In a flapping toy, two wing shafts run lengthwise between a lower and an upper body plate. Something must hold the shafts near each end and keep the plates apart. Datum: midway between the plates on the centre line, X across, Z up.

- Plates: inner faces at Z ±8, 2.5 mm thick, each with an opening 2.5 mm wide at X 0. Its two ends bow inward: along X they stand 4.8 mm apart at their crests and 5.5 mm at the corners.
- Shafts: 2.0 mm steel at X ±4.3, Z 0, slipped in by hand.
- A wing arm turns beside one face with 0.3 mm of play; a soft ring sits against the other.
- The wing's root edge swings past at 4.5 mm from the shaft's axis, from 10° below level to 25° above.
- Load: up to 25 N on one shaft when a wing is held and the handle forced.
- Pressed in without glue.
- 40,000 a year, two in each toy.

One flat piece across the body can space the plates and hold both shafts, and then the shafts' pitch comes from a single cut. It is 2.5 mm plywood, laser-cut.

The middle is 10.5 wide and 16 high, which sets the gap between the plates. A 5 mm tab above and below passes through each plate and presses into its opening.

The shafts' holes would break through its side edges, so a round ear surrounds each one. The ear's radius is 3.4. The wing's root passes at 4.5, so 1.1 remains between them through the whole swing. Around the 2.2 hole the ear has 2.3 of wood. At 25 N, two such walls of 2.5 sheet carry about 2 MPa.

The hole gives a 2.0 shaft 0.2 of play, enough to push it through two of these pieces and two arms by hand.

The model, in CadQuery:

```python
"""Bulkhead, drawn flat: Y here is the brief's Z (up), and the sheet's thickness runs along Z from 0."""

import cadquery as cq

NOMINAL_PLY = 2.5  # model maker's basswood plywood
PLY_OVER = 0  # set to each batch as measured, -0.15 to 0.15; only the plywood pieces follow it
PLY = NOMINAL_PLY + PLY_OVER
TAB_LEAD = 0.4  # radius that leads a tab into its mortise
RUNNING_HOLE = 2.2
BODY_GAP = 16
BODY_TAB = 5
BULKHEAD_WIDTH = 10.5
EAR_RADIUS = 3.4
HINGE_X = 4.3

hinges = [(-HINGE_X, 0), (HINGE_X, 0)]

tabs = (
    cq.Workplane("XY")
    .rect(BODY_TAB, BODY_GAP + 2 * PLY)
    .extrude(PLY)
    .edges("|Z")
    .fillet(TAB_LEAD)
)
ears = cq.Workplane("XY").pushPoints(hinges).circle(EAR_RADIUS).extrude(PLY)
holes = cq.Workplane("XY").pushPoints(hinges).circle(RUNNING_HOLE / 2).extrude(PLY)

bulkhead = (
    cq.Workplane("XY")
    .rect(BULKHEAD_WIDTH, BODY_GAP)
    .extrude(PLY)
    .union(tabs)
    .union(ears)
    .cut(holes)
)

result = bulkhead
```
